Each travelling wheel of a pallet shuttle sits on a short axle in two ball bearings. This part keeps the bearings' inner rings apart while the wheel is clamped against them.

- Axle: 30 mm in diameter, passing through.
- Bearings: 6206, 30 x 62 x 16 mm, inner rings about 40 mm outside.
- The housing's shoulder holds the outer rings 24 mm apart, and is 57 mm inside.
- An M12 thread clamps the stack; allow 30 kN.
- The part turns with the axle and must not touch the seals or the housing.
- 2,400 a year.

The spacer must match the 24 mm between the outer rings. Shorter, and clamping the wheel would squeeze the bearings against their shoulder; longer, and it would leave them loose. So it is turned from C45 bar, with both faces square to the bore.

The outside is 38 mm, just inside the inner rings' 40, so it bears on them and stays clear of the seals. The bore is 30.5 mm and slips over the axle, since the bearings do the locating.

The edges are chamfered 0.5 mm, which leaves a ring of 296 mm² at each face. At 30 kN it carries 101 MPa, which plain C45 takes without hardening.

The part in FreeCAD (millimetres):

```python
"""Axle spacer."""

import FreeCAD as App
import Part
from FreeCAD import Vector

AXLE_BEARING = (30, 62, 16, 40)
SHAFT_D = 30
COLLAR_D = 38
CARTRIDGE_L = 56


def sleeve(bore, d, length, edge=0.5):
    tube = Part.makeCylinder(d / 2, length).cut(Part.makeCylinder(bore / 2, length + 2, Vector(0, 0, -1)))
    rims = [e for e in tube.Edges if isinstance(e.Curve, Part.Circle)]
    return tube.makeChamfer(edge, rims)


AXLE_SPACER = sleeve(SHAFT_D + 0.5, COLLAR_D, CARTRIDGE_L - 2 * AXLE_BEARING[2])

result = AXLE_SPACER
Part.show(result)
```
